- Carries the type and ratings of a hydraulic valve, on the flat top of its pilot stage.
- The top is 69 x 47 mm. Its centre is the datum, with x along the long side.
- Four M5 socket screws sit in 9.5 mm pockets at (-20.25, ±15.5) and (20.25, ±16.25). They must come out with the plate in place.
- For holding it, the top has two 2 mm holes, 6 mm deep, at (±28, 0).
- No load; oil mist, wiping and heat from the coils beside it.
- 2,000 a year.

A flat plate with six holes needs no press tool at 2,000 a year, so it is laser cut from 0.5 mm aluminium 5052 and anodised against oil and wiping.

A blank plate wouldn't tell a fitter which valve this is or what pressure it bears, so five lines in black carry the type and ratings:

- 4/3 directional valve, size 25
- Open centre, pilot from X, drain to T
- P, A, B max. 320 bar
- T max. 100 bar, X max. 250 bar
- 24 V DC, 27 W, IP65

They are printed into the anodised layer before that is sealed, where oil and wiping don't take them off. With letters 2 mm high and 4 mm from line to line, the print takes about 45 x 18 mm in the middle of the plate. The room there is 52 mm long between the rivet heads and 21.5 mm high between the screw holes.

It measures 68.4 x 46.4 mm, which keeps its edge 0.3 mm inside the edge of the top, where it can't catch a sleeve or a cloth. The four screw holes are 9.5 mm, the same as the pockets, so the screws lift straight out. At its narrowest, 2.2 mm of metal is left between a screw hole and the long edge.

Two drive rivets of 2 mm hold it. Their holes in the plate are 2.5 mm, which takes up small errors between the plate and the drilled body.

The model, in build123d:

```python
"""Nameplate."""

from build123d import *

CUT = Mode.SUBTRACT
NG6 = lambda x, y: (x - 20.25, 15.5 - y)
PILOT_SCREWS = [NG6(*p) for p in ((0, 0), (40.5, -0.75), (40.5, 31.75), (0, 31))]
PILOT_X = 34.5
PILOT_Y = 23.5
PILOT_SEAT_D = 9.5
PLATE_T = 0.5
PLATE_INSET = 0.3
RIVETS = [(-28, 0), (28, 0)]
RIVET_D = 2

with BuildPart() as part:
    with BuildSketch():
        RectangleRounded(2 * (PILOT_X - PLATE_INSET), 2 * (PILOT_Y - PLATE_INSET), 1)
        with Locations(*PILOT_SCREWS):
            Circle(PILOT_SEAT_D / 2, mode=CUT)
        with Locations(*RIVETS):
            Circle(RIVET_D / 2 + 0.25, mode=CUT)
    extrude(amount=PLATE_T)  # the type and ratings are printed into the anodised top, and have no depth to draw

result = part.part
```
